In a robot joint, a rubber lip closes the running gap against mist. It would wear on the turning housing, so something must lie between them.

- The housing's end face is a flat land from 114.6 to 122 mm diameter. Take it as the datum.
- A coupling shoulder faces it at 1.2 mm distance.
- A round rim of 113 mm diameter passes through the gap and stands still with the lip.
- The lip, stretched on its seat, presses toward the housing at 118.6 to 119.8 mm diameter. Unloaded, its edge would stand 0.7 mm from the land.
- The housing turns up to 175° each way at 150°/s, dry.
- 4,500 a year are needed.

PTFE slides dry on metal, and the speed is low: 2.618 rad/s × 59.6 mm = 156 mm/s. A flat ring is enough, so it is die cut from 1 mm sheet.

The thickness comes from the gap. At 1 mm the lip is pressed back by 0.3 mm, which keeps it closed, and 0.2 mm stays free to the shoulder so the ring can't jam.

The bore of 113.4 mm clears the rim by 0.2 mm all round, and the rim keeps the ring centred. The outside is 120 mm, 1 mm inside the housing's edge. The resulting width of 3.3 mm carries the whole lip when the ring lies centred. Off centre by its play, the ring's edge comes in to 59.8 mm radius on one side, and the outer 0.1 mm of the lip hangs over it. The other 0.5 mm still bears on the ring and keeps the lip off the housing.

CAD program (FreeCAD, mm):

```python
"""Large wear ring."""

import FreeCAD as App
import Part
from FreeCAD import Vector

WEAR_T = 1

port_r = 60
spigot_r = 55

piece = Part.makeCylinder(port_r, WEAR_T).cut(Part.makeCylinder(spigot_r + 1.7, WEAR_T))

result = piece
Part.show(result)
```
